A three-jaw air gripper closes on round parts from outside. Each jaw needs an arm that reaches down beside the part.

- The jaw's lower face is 8 mm wide and runs from 8 to 24 mm from the gripper's axis. It has M3 threads, 6.5 mm deep, at 12 and 19.5 mm.
- Jaws move 3 mm outward from closed.
- Parts are 50 to 52 mm in diameter. They are held by a rubber pad, 2 mm thick, 10 wide and 12 high, which is glued on and begins 7 mm below the jaw's face.
- Force: 75 N a jaw.
- The tip must slip down past a part's rim without catching.
- Clean, dry air. Three per gripper, 300 a year.

The jaws open the pads by 6 mm across. Centring that on a 51 mm part puts the closed pads' faces 24 mm from the axis. Adding the 2 mm pad puts the blade's inner face at 26 mm.

That makes the finger an L: a 5 mm thick arm under the jaw and a 5 mm blade, 22 mm down from the jaw's face. The whole profile is milled from one side in 6061, 10 mm wide to match the pad, then anodised.

The pad's middle is 13 mm below the jaw. At the outer screw hole the arm bends with 75 x 10.5 = 790 N mm on a section 6.6 x 5 mm, about 31 MPa with the direct pull, far below yield. A 1.5 mm radius eases the inner corner.

Two 3.4 mm holes take M3 x 10 screws, which reach 5 mm into the jaw. The blade's inner edge is cut away 2 mm at the tip as a lead-in. The pad's square lower edge stands 2 mm further in and could still catch a rim that is off centre, so this is to be tested.

CAD program (CadQuery, mm):

```python
"""Finger."""

import cadquery as cq

CLEAR = {3: 3.4, 4: 4.5, 5: 5.5, 6: 6.6, 8: 9}
JAW_IN = 8
JAW_SCREWS = [(12, 0), (19.5, 0)]
FINGER_L, FINGER_W, FINGER_T, FINGER_H, FINGER_BLADE = 23, 10, 5, 22, 5


def finger_outline():
    """Seen from the side: x points out from the gripper's axis, y down from the jaw."""
    tip = JAW_IN + FINGER_L
    return [(JAW_IN, 0), (tip, 0), (tip, FINGER_H), (tip - FINGER_BLADE + 2, FINGER_H), (tip - FINGER_BLADE, FINGER_H - 3),
            (tip - FINGER_BLADE, FINGER_T), (JAW_IN, FINGER_T)]


finger = (
    cq.Workplane("XY")
    .polyline(finger_outline())
    .close()
    .extrude(FINGER_W)
    .edges(cq.selectors.NearestToPointSelector((JAW_IN + FINGER_L - FINGER_BLADE, FINGER_T, FINGER_W / 2)))
    .fillet(1.5)
    .copyWorkplane(cq.Workplane("XZ", origin=(0, 0, FINGER_W / 2)))
    .pushPoints(JAW_SCREWS)
    .hole(CLEAR[3], FINGER_T)
)

result = finger
```
